This piece carries a holding brake's torque from its friction disc to the motor shaft, while the disc stays free to slide.

- Datum: the shaft's shoulder, 15.8 mm across with a 0.3 mm chamfer, so flat only out to 15.2 mm; z to the rear.
- Shaft seat: 14.48 h6, z = 0 to 9. A 3 x 3 x 6 key is centred at z = 4, its top 8.45 mm from the axis.
- Friction disc: phenolic, 3 mm thick, between z = 4.86 and 7.86. Its bore will be made to your outline. It slides a few tenths of a millimetre, and is pushed on blind from the rear.
- Fixed plate: a 27 mm bore at z = 2.86 to 4.86, which you turn inside.
- Armature: a recess 26 mm across, its floor at z = 8.86. Lengths stray by 0.3 mm.
- Torque 1.85 N m, up to 5000 rpm, about 110 °C, dry.
- 20,000 a year.

Phenolic is weak in bearing, so the torque should be shared by many flanks. I use 18 teeth, 24 mm over the tips and 21 mm at the roots. At a mean radius of 11.25 mm, 1.85 N m is 164 N, or about 9 N a tooth.

Teeth and keyway along one axis suit pressing and sintering: both come from the die, and only the bore is ground, to 14.5 H7. A press fit would stretch the sintered wall, so the hub is a slip fit, keyed and bonded with retaining compound.

The keyway reaches 8.8 mm from the axis. A tooth stands over its middle; about 1.6 mm of metal remains at its corners.

The hub is 8 mm long. It reaches just past the gripped disc and ends 0.86 mm from the armature's floor, more than the 0.3 mm that the lengths stray. The teeth are bevelled over the last 0.4 mm, so the disc finds them blind.

The hub seats on the shoulder's flat, which ends at 15.2 mm. A 0.4 mm chamfer at the mouth of its bore would open to 15.3 mm and miss that flat, so the chamfer is 0.2 mm: the hub's face starts at 14.9 mm and bears on a ring 0.15 mm wide.

CAD program (CadQuery, mm):

```python
"""Brake hub. A slip fit, keyed and bonded with retaining compound, so that no hoop stress loads the sintered wall."""

import math

import cadquery as cq

KEY_ANGLE = 270
HUB_BORE = 14.5
SLIP = 0.02
HUB_L = 8
HUB_TEETH = 18
HUB_ROOT = 10.5
HUB_TIP = 12
HUB_TOOTH = (2.3, 1.3)
TOOTH_LEAD, TOOTH_LAND = 0.4, 0.1  # the teeth of hub and disc are bevelled on the ends that meet
HUB_KEY_W = 3
HUB_KEYWAY_TO = 8.8
HUB_KEYWAY_R = 0.3


def hub_teeth(z=0, grow=0):
    """The toothed outline of the hub. A tooth stands over the keyway."""
    root, tip = HUB_ROOT + grow, HUB_TIP + grow
    slope = (HUB_TOOTH[0] - HUB_TOOTH[1]) / 2 / (HUB_TIP - HUB_ROOT)
    # the flank is the line y = c - slope * x; it ends on the root circle
    c = HUB_TOOTH[1] / 2 + HUB_TIP * slope + grow
    foot = (c * slope + math.sqrt(root**2 * (1 + slope**2) - c**2)) / (1 + slope**2)
    flank = [(x, c - slope * x) for x in (foot, tip)]
    tooth = [(x, -y) for x, y in flank] + flank[::-1]
    pitch = 360 / HUB_TEETH

    def turned(point, angle):
        x, y = point
        a = math.radians(angle)
        return x * math.cos(a) - y * math.sin(a), x * math.sin(a) + y * math.cos(a)

    sketch = cq.Workplane("XY", origin=(0, 0, z)).moveTo(*turned(tooth[0], KEY_ANGLE))
    for i in range(HUB_TEETH):
        angle = KEY_ANGLE + i * pitch
        for point in tooth[1:]:
            sketch = sketch.lineTo(*turned(point, angle))
        sketch = sketch.threePointArc(turned((root, 0), angle + pitch / 2), turned(tooth[0], angle + pitch))
    return sketch.close()


HUB_MOUTH = [(0, 0), (HUB_BORE / 2 + 0.2, 0), (HUB_BORE / 2 - 0.1, 0.3), (0, 0.3)]  # a small chamfer, so that the face bears on the shoulder's flat


def hub_bore():
    keyway = (
        cq.Workplane("XY")
        .box(HUB_KEYWAY_TO, HUB_KEY_W + SLIP, HUB_L, centered=(False, True, False))
        .edges("|Z and >X")
        .fillet(HUB_KEYWAY_R)
        .rotate((0, 0, 0), (0, 0, 1), KEY_ANGLE)
    )
    return cq.Workplane("XY").circle(HUB_BORE / 2).extrude(HUB_L).union(keyway)


bevel = cq.Solid.makeLoft(
    [
        hub_teeth(z=HUB_L - TOOTH_LEAD, grow=-TOOTH_LAND).val(),
        hub_teeth(z=HUB_L, grow=-TOOTH_LAND - TOOTH_LEAD).val(),
    ],
    True,
)
mouth = cq.Workplane("XZ").polyline(HUB_MOUTH).close().revolve(360, (0, 0), (0, 1))

hub = (
    hub_teeth()
    .extrude(HUB_L - TOOTH_LEAD)
    .union(cq.Workplane(obj=bevel))
    .cut(mouth)
    .cut(hub_bore())
)

result = hub
```
